Two equal shafts, linked by a toothed belt, carry a robot's last drive across its wrist. One design must serve both places. In one of them a 12 mm shaft runs through its middle at another speed. In the other the middle is empty and must not leak.

Measured from the mitre gears' apex, each carries:

- a mitre gear and its shim, 20 mm bore, from 19 to 37 mm
- 6004 bearings (20 mm bore), from 37 to 49 and from 88 to 100 mm
- a seal on a 26 mm track, from 78 to 85 mm
- a pulley, 20 mm bore, from 100 to 122 mm

Gear and pulley have keyways 6 mm wide that reach 11.8 mm from the axis. The gear end stands in oil and the pulley end must stay dry. The seal goes on from the pulley's end, and between the bearings the housing is 37 mm wide. Peak torque is 9 Nm, at up to 3,400 rpm. We build 300 robots a year, which makes 600 shafts.

A 13 mm bore lets one design do both jobs. At the pulley end it widens to 16 mm over the last 3 mm. That pocket takes a lip seal where the 12 mm shaft passes through, and a plain cap where nothing does, so no oil gets through the middle.

Outside I keep it to three steps. A 26 mm collar between the bearings is the shoulder for both and the seal's track as well. Its pulley end has a 2.5 mm long cone, so the lip slides on without being cut. On either side the shaft is 20.01 mm, a press fit for the bearings, and a circlip at each end holds gear or pulley.

Keys 4 mm high, sunk 2.5 mm, leave 1 mm above the bore, which is enough for 9 Nm. The shaft is turned from 42CrMo4 bar, drilled, grooved and key-seated, then induction hardened under the seal and ground.

CAD program (CadQuery, mm):

```python
"""J6 cross shaft."""

import cadquery as cq

TIGHT = 0.01
SHORT_KEY = (6, 4, 16, 2.5)  # DIN 6885 A: width, height, length and the depth of its seat
WRIST_SHAFT = 20
JOURNAL = WRIST_SHAFT + TIGHT
CLIP_GROOVE = 19
CLIP_SLOT = 1.3
B6004 = (20, 42, 12)
SEAL_TRACK = 26
SEAL_LEAD = 1.25, 2.5  # DIN 3760 lead-in cone: its rise and its length
STEM_SEAL = (12, 16, 3)
STEM_BORE = 13
BEVEL_FRONT = 19
BEVEL_BACK = 37
SHAFT_TIP = 16
CARTRIDGE_END = 100
INNER_BELT = CARTRIDGE_END
GEAR_SHOULDER = BEVEL_BACK + B6004[2]
J6_BELT_FACE = 22
INNER_BELT_END = INNER_BELT + J6_BELT_FACE
SEAL_TRACK_END = INNER_BELT - B6004[2]
SHAFT_END = INNER_BELT_END + 3
EDGE = 0.3

BEVEL_KEY = (WRIST_SHAFT, 28, SHORT_KEY)
J6_CROSS_KEYS = BEVEL_KEY, (WRIST_SHAFT, INNER_BELT + J6_BELT_FACE / 2, SHORT_KEY)


def key_seat(d, z, key):
    width, height, length, sunk = key
    plane = cq.Plane(origin=(d / 2 - sunk, 0, z), xDir=(0, 0, -1), normal=(1, 0, 0))
    return cq.Workplane(plane).slot2D(length, width).extrude(height)


journal, track = JOURNAL / 2, SEAL_TRACK / 2
bore, seal = STEM_BORE / 2, STEM_SEAL[1] / 2
rise, run = SEAL_LEAD

# Points (radius, z) along the outside, then back along the inside
outside = [
    (journal - EDGE, SHAFT_TIP),
    (journal, SHAFT_TIP + EDGE),
    (journal, GEAR_SHOULDER),
    (track - EDGE, GEAR_SHOULDER),
    (track, GEAR_SHOULDER + EDGE),
    (track, SEAL_TRACK_END - run),
    (track - rise, SEAL_TRACK_END),
    (journal, SEAL_TRACK_END),
    (journal, SHAFT_END - EDGE),
    (journal - EDGE, SHAFT_END),
]
inside = [
    (seal + EDGE, SHAFT_END),
    (seal, SHAFT_END - EDGE),
    (seal, INNER_BELT_END),
    (bore + EDGE, INNER_BELT_END),
    (bore, INNER_BELT_END - EDGE),
    (bore, SHAFT_TIP + EDGE),
    (bore + EDGE, SHAFT_TIP),
]
shaft = cq.Workplane("XZ").polyline(outside + inside).close().revolve(360, (0, 0), (0, 1))

# Clip grooves
for z in (BEVEL_FRONT - CLIP_SLOT, INNER_BELT_END):
    shaft = shaft.cut(
        cq.Workplane("XY", origin=(0, 0, z))
        .circle(SEAL_TRACK / 2)
        .circle(CLIP_GROOVE / 2)
        .extrude(CLIP_SLOT)
    )

for key in J6_CROSS_KEYS:
    shaft = shaft.cut(key_seat(*key))

result = shaft
```
